On each side of a field robot's driven axle this part joins the gear case to the wheel bearing and covers a 25 mm half shaft. Measured from the axle's middle, the case's face is at 50 mm with a 46 mm bore to centre in, a welded 8 mm suspension plate with a 46.2 mm hole lies against it, the bearing (42 × 12 mm) sits from 283 to 295 mm and needs retaining outward, a 42 × 7 mm shaft seal follows from 298 mm, and the wheel hub's 44 mm shoulder turns from 308 mm. The worst load is a 2 kN knock at the wheel, 315 mm out, square to the axle; it works in mud, and 100 are needed a year.

The knock bends the tube with 2,000 × 0.257 = 514 N m at the outer face of the plate, 58 mm out. Drawn S355 tube of 50 mm outside and 38 mm inside sees 63 MPa there. Even the turned-down end, 46 mm over the same bore, would see only about 100 MPa. The 38 mm bore leaves 6.5 mm round the shaft.

Both ends are turned. The inner end is a 45.96 mm spigot that passes through the plate and reaches 4 mm into the case, so one diameter centres all three. The outer end is bored to 41.98 mm from 283 to 306 mm for bearing and seal. The step at 283 mm stops the bearing inward. A 44.5 mm groove, 1.85 mm wide, takes a circlip outside it and still leaves 2.75 mm of wall. The tube ends 2 mm short of the hub's shoulder.

The model, in build123d:

```python
"""Axle tube."""

from build123d import *

CASE_HALF = 50
TIGHT = 0.02
TUBE_D = 50
TUBE_BORE = 38
TUBE_END = 306
AXLE_BEARING = 283
PLATE = 8
ON_BASE = (Align.CENTER, Align.CENTER, Align.MIN)
CUT = Mode.SUBTRACT
HOME = Location()


def rounds(d, z0, z1, places=(HOME,), mode=Mode.ADD):
    """A cylinder from z0 to z1 along each place's axis."""
    with Locations(*places), Locations((0, 0, min(z0, z1))):
        Cylinder(d / 2, abs(z1 - z0), align=ON_BASE, mode=mode)


def outline(plane, points):
    """A closed sketch through (u, v) or (u, v, corner radius)."""
    with BuildSketch(plane, mode=Mode.PRIVATE) as sketch:
        corners = [p[:2] for p in points]
        turning = sum(a[0] * b[1] - a[1] * b[0] for a, b in zip(corners, corners[1:] + corners[:1]))
        Polygon(*(corners if turning > 0 else corners[::-1]), align=None)
        for u, v, radius in (p for p in points if len(p) == 3):
            fillet(sketch.vertices().sort_by_distance((u, v, 0))[0], radius)
    return sketch.sketch


def turned(profile, mode=Mode.ADD):
    revolve(outline(Plane.XZ, profile), Axis.Z, mode=mode)


HUB_SEAT = (42 - TIGHT) / 2
CLIP_SEAT = (AXLE_BEARING + 12, AXLE_BEARING + 13.85, 44.5)  # DIN 472, 42 x 1.75
AXLE_TUBE = [(TUBE_BORE / 2, CASE_HALF - 4), (22.5, CASE_HALF - 4), (22.98, CASE_HALF - 3.5), (22.98, CASE_HALF + PLATE), (TUBE_D / 2, CASE_HALF + PLATE), (TUBE_D / 2, TUBE_END), (21.5, TUBE_END), (HUB_SEAT, TUBE_END - 1), (HUB_SEAT, AXLE_BEARING), (TUBE_BORE / 2, AXLE_BEARING)]

with BuildPart() as tube:
    turned(AXLE_TUBE)
    rounds(CLIP_SEAT[2], *CLIP_SEAT[:2], mode=CUT)

result = tube.part
```
